A hand-pressed lever on a printer's filament feed swings about 11 degrees on this sleeve. It must swing freely although the screw through its pivot is fully tightened.

- Lever: aluminium, reamed bore 5 mm across and 9.3 mm long. At its front the bore opens into a recess 8.2 mm across and 2.7 deep.
- Screw: M3 button head, 5.7 mm across, entering from the front.
- Behind the lever: a steel washer, 7 mm across with a 3.2 mm hole, lying on a fixed plate.
- Load: 70 N across the pivot when the lever is pressed hard.
- Indoor use, no regular oiling.
- 5,000 a year.

The screw has to clamp something other than the lever. So the sleeve is 9.6 mm long under its flange, 0.3 more than the lever's bore: the screw presses sleeve and washer together, and the lever keeps that 0.3 mm as end play.

It is turned from 303 stainless bar, which cuts easily and won't rust against the aluminium when nobody oils it. The journal is 4.95 mm, for 0.05 mm of play. Pressed hard, it bears with 70 / (4.95 x 9.3) = 1.5 MPa, so a plain bearing is enough.

A flange 7 mm across and 0.9 thick keeps the lever from coming off forward and stays 0.6 mm clear of the recess's wall all round. The 3.2 mm hole fits the M3 screw closely.

The part in CadQuery (millimetres):

```python
"""Pivot sleeve."""

import cadquery as cq

M3_CLOSE = 3.2
LEVER_T = 12
PIVOT_RECESS = 2.7
PIVOT_BORE = 5
SLEEVE_D = PIVOT_BORE - 0.05
SLEEVE_L = LEVER_T - PIVOT_RECESS + 0.3  # end play keeps the lever free
FLANGE_D, FLANGE_T = 7, 0.9

sleeve = (
    cq.Workplane("XY")
    .circle(SLEEVE_D / 2)
    .extrude(SLEEVE_L)
    .faces(">Z")
    .workplane()
    .circle(FLANGE_D / 2)
    .extrude(FLANGE_T)
    .faces(">Z")
    .workplane()
    .hole(M3_CLOSE)
)

result = sleeve
```
